A laboratory bench needs a front trim that finishes the worktop's raw edge, carries two emergency stop buttons and hides their wiring. Measure from the middle of the worktop's top front edge.
- Worktop: 3060 mm long, 20 mm thick, flat front face.
- Cabinet fronts stand 18 mm behind that face at the cabinets' sides; the top rails between the sides stand 1.2 mm farther back. Door tops are 73 mm below the worktop's surface and must swing free.
- Stop buttons: 1060 mm to each side, 47 mm down. Each needs a 22.5 mm hole, reaches 13.5 mm behind the front surface and has a 28 mm ring nut.
- A 4 mm lead runs from each button toward the middle, and enters the middle cabinet through its top rail, 420 mm to each side.
- Behind each button the top rail has a 40 mm hatch, through which the nut and the terminals are reached from inside the cabinet.
- People lean on the trim, slap the buttons and wipe it with solvents.
- 20 a year.

The trim has to cover the worktop's 20 mm edge and then hang far enough below it to hold a button, so a plain strip would be a free-hanging flap. An angle gives it a floor: the 70 mm leg covers the front, and the 20 mm leg runs back to the cabinets. That closes a channel for the leads. A slap on a button should end against the cabinet instead of peeling the glued top. The leg meets the cabinets' sides, but alone it would stop 1.2 mm short of the top rail behind the buttons. So I glue a steel pad, 1.2 mm thick, 80 mm long and 5 mm high, to the rail under each button before the trim goes on. It lies 67.5 to 72.5 mm below the worktop's surface: behind the leg, under the hatch and above the door tops. Its length carries the slap past both sides of the hatch.

At 70 mm high it stays 3 mm above the doors. The button's centre is 23 mm above the lower edge, so its 28 mm nut clears the 2 mm floor by 7 mm and the worktop by 13 mm.

I saw it from 2 mm aluminium angle in one 3060 mm length, so there is no joint to collect dirt. Two 22.5 mm holes are the only machining besides the edges. People lean on the upper front one, and left sharp it would press into their arms. So all edges of the front face, and those under the sawn ends, are rounded to 1 mm before coating; the ends' other edges, with the short ones on top, are deburred. Epoxy powder coating takes the wiping; the usual polyester powder softens under acetone.

The part in CadQuery (millimetres):

```python
"""Front edge. x = 0 is its middle, y = 0 its front surface and z = 0 its lower edge; y points to the cabinets and z up.
The middle of the worktop's top front edge, from which the brief measures, lies at (0, 2, 70)."""

import cadquery as cq

TOP_Z = 900
TOP_LONG = 3060
EDGE_HIGH = 70
STOP_X = 1060
STOP_Z = 853
STOP_HOLE = 22.5
EDGE_ROUND = 1

EDGE_ANGLE = (20, EDGE_HIGH, 2, TOP_LONG, [(side * STOP_X, STOP_Z - TOP_Z + EDGE_HIGH) for side in (-1, 1)], EDGE_ROUND)


def make_angle(wide, high, t, long, bores, edge):
    """edge: the radius round the front face and under both ends."""
    angle = (
        cq.Workplane("YZ")
        .polyline([(0, 0), (wide, 0), (wide, t), (t, t), (t, high), (0, high)])
        .close()
        .extrude(long / 2, both=True)
        .edges("<Y or (<Z and |Y)")
        .fillet(edge)
    )
    holes = cq.Workplane("XZ").pushPoints(bores).circle(STOP_HOLE / 2).extrude(-2.5)
    return angle.cut(holes)


result = make_angle(*EDGE_ANGLE)
```
